A surveying instrument of 3.5 kg stands and is levelled on three of these screws, so each carries about 12 N while it is turned by hand on stone, wood or metal, outdoors. Measured up from the stand, it runs in a brass boss tapped M6 x 0.75 that reaches from 22 to 40 mm; the boss must be able to rise 2 mm and sink 8 mm from there. Above the boss the screw carries a brass hand wheel, 34 mm across, with a plain 4.5 mm bore 8 mm long, which must never slip; 300 screws are needed a year.

The point rubs on rough surfaces in the wet, so I choose 303 stainless steel, which also turns and threads well. The thread runs from 4.5 to 42.5 mm. That covers the boss at both ends of its travel, from 14 to 42 mm.

Below it the screw tapers to a 0.6 mm flat, which finds its own place on the stand. Above it a seat, 4.52 mm across and 8 mm long, is knurled and pressed into the wheel's bore, so no pin or cross hole is needed. The seat is thinner than the thread's root, so the threading tool runs out over it, and the step gives the wheel a shoulder. A chamfer at the top starts the press.

At 50.5 mm long and 6 mm thick the bar would bend under the tool, so it is threaded against the tailstock. The point is turned afterwards in soft jaws.

CAD program (CadQuery, mm):

```python
"""Foot screw."""

import cadquery as cq

PRESS = 0.02  # pressed seats, on the diameter
FOOT_D = 6
FOOT_POINT = 4.5
FOOT_SHOULDER = 42.5
FOOT_L = 50.5
FOOT_SEAT_D = 4.5


def section(*corners):
    """The half section of a turned piece, through corners (diameter, z)."""
    return cq.Workplane("XZ").polyline([(d / 2, z) for d, z in corners]).close()


screw = section((0, 0), (0.6, 0), (FOOT_D, FOOT_POINT), (FOOT_D, FOOT_SHOULDER - 0.5), (FOOT_D - 1, FOOT_SHOULDER), (FOOT_SEAT_D + PRESS, FOOT_SHOULDER),
                (FOOT_SEAT_D + PRESS, FOOT_L - 0.6), (FOOT_SEAT_D - 0.3, FOOT_L), (0, FOOT_L)).revolve(360, (0, 0, 0), (0, 1, 0))  # the seat is knurled

result = screw
```
